- Houses the radio aerial at a front corner of a pool robot, upright, and stays on for the robot's life.
- Datum: the top rim of the cap that carries it; up is positive.
- The cap is an ASA shell, 24 mm across at the rim, with a 19 mm bore that is open at the rim. Below, it is closed but for the lead's 3.9 mm hole in its back, 10.5 mm under the rim.
- Aerial: potted, 8 mm across, from +3 to +53 mm on the axis. Its 2.8 mm lead leaves downward through the cap.
- No metal near the aerial.
- If the post catches under a ladder, the tracks can push with 80 N at its top.
- It floods under water, and stands in the sun at the pool's edge.
- Volume: 60,000 a year.

A plastic shell lets the radio through, and ASA stands the sun and bonds to the ASA cap. I continue the cap's 24 mm diameter up to 60 mm, which covers the aerial with a closed, rounded top.

A spigot of 18.9 mm goes 5 mm into the cap and is glued. With 80 N at the top, the joint sees 80 x 60 = 4.8 N m. That is 15 MPa of bending in the spigot, and about 3.4 MPa of shear in the glue, so the glue is the part to test.

Inside, three ribs start 30 mm up and close gently towards the top. The aerial slides in from below, centres itself between them and is glued there. The bore widens downward so that the core draws out. Three shallow grooves run round the outside; they thin the wall there, and need two side jaws in the mould.

The model, in CadQuery:

```python
"""Post. The cap's rim, from which the brief measures, lies at z = 157; up is +z."""

import math
import cadquery as cq

WALL = 2.5  # usual wall of the mouldings
POST_D = 24
POST_Z = (111, 140, 157, 217)
POST_GROOVES = (157, 175, 192.5)

(_, _, foot, top), r = POST_Z, POST_D / 2
grooves = [p for z in POST_GROOVES for p in ((r, z), (r - 1.3, z + 0.1), (r - 1.3, z + 8.5), (r, z + 8.6))]
profile = [
    (r - 4, foot - 5),
    (r - 2.9, foot - 5),
    (r - 2.55, foot - 4.5),
    (r - 2.55, foot),
    (r - 1.3, foot),
    *grooves[2:],
    (r, top - 1.5),
    (3, top),
    (0, top),
    (0, top - WALL),
    (r - 4.6, top - 3.5),
]
post = (
    cq.Workplane("XZ")
    .polyline(profile)
    .close()
    .revolve(360, (0, 0), (0, 1))
    .edges(cq.selectors.NearestToPointSelector((0, 0, top - 1.5)))
    .fillet(5)
    .edges(cq.selectors.NearestToPointSelector((0, 0, top - 3.5)))
    .fillet(2)
)

# the aerial is glued between them
rib_height = (top - 2) - (foot + 30)
spread = 2 * rib_height * math.tan(math.radians(0.5))
rib = (
    cq.Workplane("YX", origin=(0, 0, top - 2))
    .center((4.25 + r - 3.5) / 2, 0)
    .rect(r - 3.5 - 4.25 + spread, 1.6 + spread)
    .extrude(rib_height, taper=0.5)
)
for k in range(3):
    post = post.union(rib.rotate((0, 0, 0), (0, 0, 1), 120 * k))

result = post
```
